- Top or bottom member of a small glazed door, 200 wide and 330 high; two a door, 10,000 a year.
- Meets an upright of the same section at each end, so what is drawn here runs all round the pane.
- Pane: 2 mm glass, 162 × 292, held from behind by strips 5 mm thick. The glass needs cover at every edge and room for the wood to swell between 35 and 70% humidity.
- Nothing may stand behind the door's back face, which shuts 1.5 mm from the case.
- The uprights carry pull and hinges; this piece holds the frame together and bears the glass, 2.3 N.
- Style: traditional, with a moulded edge toward the glass.

Counting from the back, 5 mm of strip, 2 mm of glass and a 5 mm lip make a 12 mm section. The rail is 23 mm wide: 18 mm of flat and 5 mm of lip. With the pane 1 mm clear of the rebate, the lip covers 4 mm of glass. At 2% the 18 mm swells by 0.36 mm, so the pane stays free.

On the show side a 0.8 mm step and two quarter-round beads of 1.4 mm lead down to the glass. The lip thins from 4.2 mm at its root to 1.4 mm at its nose, which looks light but wants care in handling. The outer front edge is eased by 1 mm.

It is maple, moulded in lengths and sawn to 200 mm with a 45° mitre at each end. There is no other cut, so one piece serves at top and bottom.

The model, in CadQuery:

```python
"""Door rail."""

import cadquery as cq

FRAME_W, FRAME_T, FLAT, QUIRK, FRAME_BEAD, EASE = 23, 12, 18, 0.8, 1.4, 1
LIP = 5  # in front of the glass
DOOR_W = 200


def frame_section():
    """Across a member, in (y, z)."""
    between, (z0, z1, z2) = (FLAT + FRAME_W) / 2, [-QUIRK - k * FRAME_BEAD for k in range(3)]
    return (
        cq.Workplane("YZ")
        .moveTo(FRAME_W, z2)
        .lineTo(FRAME_W, -LIP)
        .lineTo(FLAT, -LIP)
        .lineTo(FLAT, -FRAME_T)
        .lineTo(0, -FRAME_T)
        .lineTo(0, -EASE)
        .tangentArcPoint((EASE, 0), relative=False)
        .lineTo(FLAT, 0)
        .lineTo(FLAT, z0)
        .lineTo(between - FRAME_BEAD, z0)
        .tangentArcPoint((between, z1), relative=False)
        .lineTo(FRAME_W - FRAME_BEAD, z1)
        .tangentArcPoint((FRAME_W, z2), relative=False)
        .close()
    )


length = DOOR_W

# 45 degree mitres at both ends, in plan
mitres = (
    cq.Workplane("XY")
    .polyline([(-length / 2, 0), (length / 2, 0), (0, length / 2)])
    .close()
    .extrude(2 * FRAME_T, both=True)
)

result = frame_section().extrude(length / 2, both=True).intersect(mitres)
```
